Needed: 200 covers a year for an aluminium linear axis in a dry hall, to keep falling screws off two rails whose outer edges are 168 apart. Everything counts from the near clamping line and the cover's underside: there it lies in a seat 171 wide under three M4 screws at 0 and ±53, and 3,773.5 further on is the outer face of a steel bar, 170 wide and 8 thick, whose top edge lies 1.5 below the underside and which draws the cover outward with 950 N. Beyond the bar are 4 mm of free depth, and 6 mm screws cross there 9.1 below the underside; a carriage runs beneath, its top 6.1 down, with rollers that lift the cover and upright ears 175 apart.

A stiff lid would need support where the carriage runs, so this is a thin band held by tension. I take 5052-H32 strip, 170 × 1: it covers both rails, clears the ears by 2.5 a side and expands like the aluminium base. It weighs 4.5 N/m, so under 950 N it sags 4.5 × 3.77²/(8 × 950) = 8 mm, and the rollers lift that out over the carriage.

The near end is flat, with three 4.5 holes. The far end is folded down into a hook 6.5 high over all, with a 1.5 inside radius that matches the bar's distance below the band. Its tip stays 0.6 above the crossing screws. If the pull acts at the middle of the contact, 4 below the middle of the band's thickness, the fold sees 950 × 4/28.3 = 134 MPa, under the alloy's yield of about 190.

The blank is laser-cut, its edges are dressed, and one fold on the brake finishes the shape. Matt paint follows.

The model, in build123d:

```python
"""Cover. Clamped at its near end; the far end is folded down into a hook.

y runs along the cover from the middle of the axis's base, so the near clamping line lies at y = -1892.5; z = 0 is the underside.
"""

from build123d import *

CLEAR = {2: 2.4, 3: 3.4, 4: 4.5, 5: 5.5, 6: 6.6}
SOCKET_HEAD = {2: (3.8, 2, 1.5), 3: (5.5, 3, 2.5), 4: (7, 4, 3), 5: (8.5, 5, 4), 6: (10, 6, 5)}
BASE_L = 3770
BASE_END = BASE_L / 2
END_T = 15
COVER_W, COVER_T, COVER_TAIL = 170, 1, 1.5
CLAMP_SCREW = 4
CLAMP_SCREW_X = (-96, -53, 0, 53, 96)
HOOK_H, HOOK_R = 6.5, 1.5
YOKE_GAP = SOCKET_HEAD[4][1]
UNDER = (Align.CENTER, Align.CENTER, Align.MAX)
CLAMP_Y = BASE_END + END_T / 2
COVER_START, HOOK_Y = -BASE_END - END_T - COVER_TAIL, BASE_END - YOKE_GAP
COVER_HOLES = [(x, -CLAMP_Y) for x in CLAMP_SCREW_X[1:-1]]


def level(z, points):
    return [(x, y, z) for x, y in points]


def bore(d, depth):
    Cylinder(d / 2, depth, align=UNDER, mode=Mode.SUBTRACT)


inside, outside, tip = (HOOK_Y, 0), (HOOK_Y + COVER_T, COVER_T), COVER_T - HOOK_H
with BuildPart() as cover:
    with BuildSketch(Plane.YZ) as side:
        Polygon((COVER_START, 0), inside, (inside[0], tip), (outside[0], tip), outside, (COVER_START, COVER_T), align=None)
        fillet(side.vertices().sort_by_distance(inside)[0], HOOK_R)
        fillet(side.vertices().sort_by_distance(outside)[0], HOOK_R + COVER_T)
    extrude(amount=COVER_W / 2, both=True)
    with Locations(*level(COVER_T, COVER_HOLES)):
        bore(CLEAR[CLAMP_SCREW], COVER_T)

result = cover.part
```
